Back lid of a drone's twin camera. The sensors are built up on it and go into the case with it. Datum: the case's back face, y = 0, backward positive; x and z from the tilt axis, which lies 18 mm in front.
- Case: 83 x 50, corner radius 9, centred on x = -3. Its pocket: 77 x 46, corner radius 14, centred on x = -2.
- Case threads: M2 at x = -40.05 and 34.05, z = ±20.55.
- Thermal core, video board and colour core stand on y = 0 at x = -18.5, 1.5 and 21; each has M2 threads at z = ±8. The cores are 25 mm square, the board 7 x 38. Together 78 g and 6 W.
- M2 x 6 cap screws throughout.
- The lenses must line up with windows in the case's front.
- The camera tilts ±90° before a bar at y = 20.6, with a boss 34.4 across at its middle that reaches y = 20.2. From x = -34 the bar's left end bends forward, in straight runs to x = -42, y = 14.5 and x = -46.5, y = 7 (camera level).
- Rain; sealant goes in the joint. 300 a year.

Six watts in a closed case have to leave through its walls, and the sensors stand on this one. So the lid is aluminium, milled flat where they sit.

The plate is 2.4 mm thick and has the case's outline, with a 0.5 mm chamfer round the back. Ten plain 2.4 mm holes take the screws: four into the case and six into the modules. Each screw has 6 - 2.4 = 3.6 mm in its thread. The six module holes open into the case, inside the sealed joint, and rain would creep in through them under dry screw heads. So those six heads are bedded in sealant too, as the modules are screwed on.

The lenses must meet their windows, and clearance holes alone would let the lid shift. A rim 1.2 mm high and 1.2 wide therefore enters the pocket with 0.1 mm of play all round. It follows the pocket's large corners, and passes outside all three modules. It also keeps sealant away from them.

With its screw heads the lid reaches y = 4.4. Its corners then swing about 32 mm from the tilt axis, well short of the bar at 38.6 and its boss at 38.2. The tight place is the bar's bent left end: the lid's rounded corner passes it by only about 0.8 mm, so that corner must not be made any squarer.

CAD program (build123d, mm):

```python
"""Camera lid. The origin is on the tilt axis, so the case's back face, y = 0 in the brief, is at y = 18 here."""

from build123d import *

WALL = 2
CLEAR = {2: 2.4, 2.2: 2.5, 2.5: 2.9, 3: 3.4}
CASE_W = 83
CASE_H = 50
CASE_X = -3
CASE_BACK = 18
CASE_CORNER = 9
CASE_PIVOT_WALL, CASE_POCKET_CORNER, CASE_SCREWS, LID_T, LID_RIM = 4, 14, (37.05, 20.55), 2.4, 1.2
THERMAL_X = -18.5
COLOUR_X = 21
SENSOR_HOLES = 16
VIDEO_X = 1.5


def discs(plane, points, d):
    with BuildSketch(plane) as circles:
        with Locations(*points):
            Circle(d / 2)
    return circles.sketch


CUT = Mode.SUBTRACT
LID_CORNERS = [(CASE_X + x * CASE_SCREWS[0], z * CASE_SCREWS[1]) for x in (-1, 1) for z in (-1, 1)]
SENSOR_SCREWS = [(x, z * SENSOR_HOLES / 2) for x in (THERMAL_X, COLOUR_X, VIDEO_X) for z in (-1, 1)]


def across(y):
    """A plane of the camera that looks forward; its x and y are the camera's x and z."""
    return Plane.XZ.offset(-y)


def case_outline(y):
    with BuildSketch(across(y)) as outline:
        with Locations((CASE_X, 0)):
            RectangleRounded(CASE_W, CASE_H, CASE_CORNER)
    return outline.sketch


def case_pocket(y, by=0):
    with BuildSketch(across(y)) as pocket:
        with Locations((CASE_X + (CASE_PIVOT_WALL - WALL) / 2, 0)):
            RectangleRounded(CASE_W - WALL - CASE_PIVOT_WALL - 2 * by, CASE_H - 2 * WALL - 2 * by, CASE_POCKET_CORNER - by)
    return pocket.sketch


with BuildPart() as lid:
    extrude(case_outline(CASE_BACK), -LID_T)
    chamfer(lid.edges().group_by(Axis.Y)[-1], 0.5)
    extrude(case_pocket(CASE_BACK, 0.1), LID_RIM)
    extrude(case_pocket(CASE_BACK, 1.3), LID_RIM, mode=CUT)
    extrude(discs(across(CASE_BACK), LID_CORNERS + SENSOR_SCREWS, CLEAR[2]), -LID_T, mode=CUT)  # sealant under the sensor screws' heads, as their holes open into the dry case

result = lid.part
```
